The battery housing of a seafloor lander stands upright on a steel shelf. Something has to lie between the two, so that the plastic housing doesn't rub on steel.

The datum is the centre of the housing's base, on the shelf's top face.
- Housing: Ø125, 8 kg, with two M6 threads at x = ±30. The M6 x 20 screws come up through the 3 mm shelf and need at least 12 mm of thread in the housing.
- Shelf: 88 mm wide. The nuts of its rods begin at x = ±82.
- On each side, just outside the housing's diameter, there must be a place for a strap up to 25 mm wide, threaded before the part is fixed.
- Load: 160 N downward in a hard crane lift.
- Sea water for six months at a time.
- Four a year.

The screws set the thickness. Of their 20 mm, 3 go through the shelf and at least 12 must reach the housing, so 5 mm is the most I can use. I take 4 mm acetal sheet, which leaves 13 mm of thread. Acetal doesn't corrode and hardly swells in water.

The load decides nothing: 160 N over several thousand square millimetres is far below 0.1 MPa. So the part can be a flat strip, laser-cut in one go with all its openings; only the two strap recesses described below have to be milled afterwards.

It is 160 x 40 mm with 3 mm corners, and its ends stop 2 mm short of the rod nuts. Two 6.6 mm holes at ±30 pass the screws. The strap slots are 12 x 28 mm and start at x = ±63, half a millimetre outside the housing's wall. That leaves 5 mm of material at each end and 6 mm along each side.

The part lies flat on the shelf, so with a plain underside a strap round the 5 mm end bar would have no room under it and would force the end up by its own thickness. The underside therefore has a recess at each end, from the slot out to the end, 28 mm wide and 1.5 mm deep. It takes a strap up to 1.5 mm thick and leaves the bar 2.5 mm thick, so the strap should be pulled no more than hand-tight.

The part in CadQuery (millimetres):

```python
"""Saddle. Keeps the main housing off the steel shelf; each end has a slot for a strap, and a recess for it underneath."""

import cadquery as cq

clear = {3: 3.4, 4: 4.5, 5: 5.5, 6: 6.6, 8: 9, 10: 11}  # clearance holes, ISO 273 medium
shelf_screw = 30
saddle_l, saddle_w, saddle_t = 160, 40, 4
strap_recess = 1.5  # depth, in the underside
shelf_screws = [(-shelf_screw, 0), (shelf_screw, 0)]

plate = (
    cq.Workplane("XY")
    .rect(saddle_l, saddle_w)
    .extrude(saddle_t)
    .edges("|Z")
    .fillet(3)
    .faces(">Z")
    .workplane()
    .pushPoints(shelf_screws)
    .hole(clear[6])
)

slots = (
    cq.Workplane("XY")
    .rarray(saddle_l - 22, 1, 2, 1)
    .rect(12, saddle_w - 12)
    .extrude(saddle_t)
    .edges("|Z")
    .fillet(2)
)

# the strap's way under each end bar, from the slot outward
recesses = (
    cq.Workplane("XY")
    .rarray(saddle_l, 1, 2, 1)
    .rect(22, saddle_w - 12)
    .extrude(strap_recess)
)

result = plate.cut(slots).cut(recesses)
```
